This hub joins the magnet ring of a robot joint's motor to the sun gear of its 16:1 reducer. The joint peaks at 120 N m, so the hub carries 7.5 N m, at up to about 1,200 rpm.

Heights count from the rear face of the rear bearing toward the gear:

- two ball bearings 20 x 32 x 7, from 0 to 14
- magnet ring, 84 bore, from 0 to 18, with a 1 mm deep recess of 86.4 at its rear end
- encoder ring, 20 bore, from 0 to -2.3
- sun gear, 20 bore, starting at 18, with a tongue 4.94 wide across that bore from 20.5 to 23.5

A fixed neck of 37 diameter round the bearings ends at 15, and the planet carrier begins at 19. A 16 mm cable tube, which turns with the output, runs through the middle and must not touch. Make 150 a year.

The joint feels the rotor's inertia 16² = 256 times over, so the hub should be light: 7075, turned.

The magnets sit on a thin drum, 83.94 mm outside with a 1.5 mm wall, which leaves a bond line in their bore. A 1 mm lip at the rear fits their recess and sets them along the axis.

Between the bearing neck and the planet carrier there are only 4 mm. The web takes 2.5 of them, from 15.5 to 18, and clears the neck by 0.5 and the carrier by 1.

The journal is 20.01 mm, a light press for both inner rings, and runs on to carry the encoder ring. Its bore is 17 mm, 0.5 clear of the cable tube all round.

A 5 mm slot, 3 deep, takes the sun's tongue. At peak each side carries 7.5 / 0.0185 = 405 N on 1.5 x 2.5 mm, about 108 MPa, so the torque from hub to sun does not depend on adhesive. From magnets to drum it does: 7.5 / 0.042 = 179 N on about 4,400 mm² of bond, only 0.04 MPa.

CAD program (FreeCAD, mm):

```python
"""Yaw rotor hub. The rear face of the rear bearing, height 0 in the brief, lies at z = -48 here; +z points toward the gear."""

import FreeCAD as App
import Part
from FreeCAD import Vector

RING_FIT = 0.01  # that of the drives' bearing rings, as k5 and N6 give it; shoulders and collars hold them along the axis
SLIP, BOND = 0.03, 0.06  # play on diameter: pilots, bond lines
BALL_BEARINGS = {"6804": (20, 32, 7)}  # ISO 15: bore, outside, width

# Yaw drive
roller = (70, 86, 8)  # crossed-roller bearing: bore, outside, width
gear = 17  # length of the reducer
motor = 18  # length of the stator
air_gap = 92
bore = 13  # cable way
rotor_bearing = "6804"

BEARING_Z = -4
ROTOR_STUB = 5  # length in the reducer
DOGS = (5, 3)
ROTOR_DRUM, ROTOR_LIP = 1.5, 1  # wall of the drum that carries the magnet ring, and the shoulder at its end

pipe = bore + 3
wall_z = BEARING_Z - roller[2]
gear_z = wall_z - gear
motor_z = gear_z - 1 - motor

journal, _, width = BALL_BEARINGS[rotor_bearing]
rotor_seats = (motor_z, motor_z + width)  # heights of the two rotor bearings' rear faces
r, way, rim = (journal + RING_FIT) / 2, pipe / 2 + 0.5, (air_gap - 8 - BOND) / 2
web, shoulder, stub = gear_z - 1, rotor_seats[1] + width, (journal - SLIP) / 2
tip = web + ROTOR_STUB

# profile of (radius, height)
corners = [(way, tip), (stub - 0.4, tip), (stub, tip - 0.4), (stub, web), (rim - 0.4, web), (rim, web - 0.4),
           (rim, motor_z + ROTOR_LIP), (rim + ROTOR_LIP, motor_z + ROTOR_LIP), (rim + ROTOR_LIP, motor_z), (rim - ROTOR_DRUM, motor_z), (rim - ROTOR_DRUM, web - 2.5),
           (r + 1.3, web - 2.5), (r + 1.3, shoulder), (r, shoulder), (r, motor_z - 2.1), (r - 0.4, motor_z - 2.5), (way, motor_z - 2.5)]
profile = Part.Face(Part.makePolygon([Vector(x, 0, z) for x, z in corners + corners[:1]]))
hub = profile.revolve(Vector(0, 0, 0), Vector(0, 0, 1), 360)

slot = Part.makeBox(DOGS[0], 2 * journal, DOGS[1], Vector(-DOGS[0] / 2, -journal, tip - DOGS[1]))

result = hub.cut(slot)
Part.show(result)
```
